Each of a combat robot's four wheels needs a hub on its 25 mm axle, and the whole robot is within 0.8 kg of its mass limit. Measured outward from the bearing's spacer, which is 32 mm across and meets the hub's inner end, the axle ends at 74 mm, where a screwed cap 54 mm across clamps the hub, and an 8 × 7 key, 50 long and sunk 4 mm into the axle, is centred at 37.5 mm. The wheel's disc is 8 mm thick and starts at 24 mm, with a 40 mm bore and six M6 screws, 16 long, on a 64 mm circle; it brings 50 N m in a push and 3.9 kN in a landing.

The key is the first thing to check in a soft metal. At 50 N m it pushes with 50 / 0.0125 = 4 kN on a flank 42 mm long and 3 mm high, which is 32 MPa. 6061 bears that easily. In steel the four hubs would weigh about 2 kg more, and the robot has no such reserve.

The hub is turned in two chuckings, then broached and tapped. It is 75 mm long, 1 mm more than the axle, so the cap clamps the hub and not the axle's end.

- The barrel is 39.9 mm across and centres the wheel, so the six screws don't have to carry the landing load in shear.
- The flange is 82 mm across and 10 mm thick, and its outer face is at 24 mm. The M6 threads go right through it, and the screws reach 8 mm into them.

The model, in CadQuery:

```python
"""Wheel hub."""

import cadquery as cq

AXLE_D = 25
HUB_KEY = dict(b=8, h=7, deep=4)
HUB_L = 75
HUB_D = 40
HUB_FLANGE_D = 82
HUB_FLANGE_T = 10
HUB_FLANGE_AT = 14
RIM_BOLTS, RIM_PCD = 6, 64
RIM_TAP = 6
LEAD_IN = 0.5
KEY_ROOM = 0.4
KEY_CORNER = 0.5


def bush_profile(bore, d, length, edge=LEAD_IN):
    a, b = bore / 2, d / 2
    return [(a + edge, 0), (b - edge, 0), (b, edge), (b, length - edge), (b - edge, length), (a + edge, length), (a, length - edge), (a, edge)]


def key_top(bore, key):
    return bore / 2 + key["h"] - key["deep"] + KEY_ROOM


HUB_FACE = HUB_FLANGE_AT + HUB_FLANGE_T
HUB_PROFILE = bush_profile(AXLE_D, HUB_D - 0.1, HUB_L)
HUB_PROFILE[3:3] = [(HUB_PROFILE[2][0], HUB_FLANGE_AT), (HUB_FLANGE_D / 2, HUB_FLANGE_AT), (HUB_FLANGE_D / 2, HUB_FACE), (HUB_PROFILE[2][0], HUB_FACE)]

hub_keyway = (
    cq.Workplane("XY")
    .box(key_top(AXLE_D, HUB_KEY), HUB_KEY["b"], HUB_L, centered=(False, True, False))
    .edges("|Z")
    .fillet(KEY_CORNER)
)

hub = (
    cq.Workplane("XZ")
    .polyline(HUB_PROFILE)
    .close()
    .revolve(360, (0, 0, 0), (0, 1, 0))
    .cut(hub_keyway)
)

rim_holes = (
    cq.Workplane("XY", origin=(0, 0, HUB_FLANGE_AT))
    .polarArray(RIM_PCD / 2, 0, 360, RIM_BOLTS)
    .circle(RIM_TAP / 2)
    .extrude(HUB_FLANGE_T)
)

result = hub.cut(rim_holes)
```
